- Holds one end of an upright hinge pin on the front of an 18 kg chamber door. Each of two hinges has one block above its link and one below; the same part must do for both.
- Datum: the pin's axis, and the plane where the link's bush ends; z away from the link.
- Pin: 8 x 100 with 0.8 chamfers, reaching to z = 20. It must stay in place without further parts.
- Door: aluminium, its face 8 mm behind the axis, with M5 threads 12 deep at x = ±20, z = 7.5 and 22.5.
- Load: a 300 N shove on the open door's edge, 413.5 mm from this pin, levers on a stop 23.4 mm from it. Shared by four blocks, that pulls each off the door with 300 x 413.5/23.4/4 = 1.3 kN.
- Four per machine, 240 a year.

A blind bore keeps the pin in without a ring or screw: the two blocks of a hinge face each other and trap it between them. The block is 30 high, which leaves 9.5 mm of metal beyond the bore. It is symmetrical from left to right, so it can be turned over for the other end.

The bore is reamed 19.5 deep, with 1 mm of run-out beyond. The pin's chamfer lies in that run-out, so its full diameter is held by the reamed part.

The block is 15 thick: 8 mm from the axis to the door, and 7 in front, which leaves 3 mm of metal over the bore. It is 55 wide, so the four screws stand clear of the pin. Their heads sink 5.5 mm. The pin pulls nearer to the bore's mouth than to the middle of the four, so the two screws next to the link take most of the 1300 N: at most 1300 x 22.5/15/2 = 975 N each, which an M5 screw holds easily.

It is milled from 304 flat bar. Stainless needs no coating, so the reamed bore keeps its size.

The model, in CadQuery:

```python
"""Door block. Origin on the pin's axis at the block's half height: the plane where the link's bush ends is z = -15 here. The door is toward +y."""

import cadquery as cq

CLEAR = {3: 3.4, 4: 4.5, 5: 5.5, 6: 6.6, 8: 9}
COUNTERBORE = {4: 8, 5: 9.5, 6: 11}
REAM_STOCK, REAM_RUNOUT = 0.2, 1
HINGE_T = 14
HINGE_H = 120
KNUCKLE_H = 30
HINGE_PIN = 8
LINK_GAP = 1
DOOR_BLOCK_W = 55
DOOR_BLOCK_SCREWS = (40, 15)
SETTLING_PIN_L = 100


def ream(body, d, depth, mouth):
    """Blind reamed hole, drilled a little deeper."""
    bottom = cq.Workplane("XY", origin=mouth)
    return (
        body.copyWorkplane(bottom)
        .circle(d / 2)
        .cutBlind(depth)
        .copyWorkplane(bottom)
        .circle((d - REAM_STOCK) / 2)
        .cutBlind(depth + REAM_RUNOUT)
    )


bearing = (
    cq.Workplane("XZ", origin=(0, HINGE_T / 2 + LINK_GAP, 0))
    .rect(DOOR_BLOCK_W, KNUCKLE_H)
    .extrude(HINGE_T + LINK_GAP)
    .edges("|Y")
    .fillet(1.5)
)
bearing = ream(bearing, HINGE_PIN, (SETTLING_PIN_L - HINGE_H) / 2 + KNUCKLE_H - 0.5, (0, 0, -KNUCKLE_H / 2))  # the pin's chamfer lies in the run-out
bearing = (
    bearing.copyWorkplane(cq.Workplane("XZ", origin=(0, -HINGE_T / 2, 0)))
    .rect(*DOOR_BLOCK_SCREWS, forConstruction=True)
    .vertices()
    .cboreHole(CLEAR[5], COUNTERBORE[5], 5.5)
)

result = bearing
```
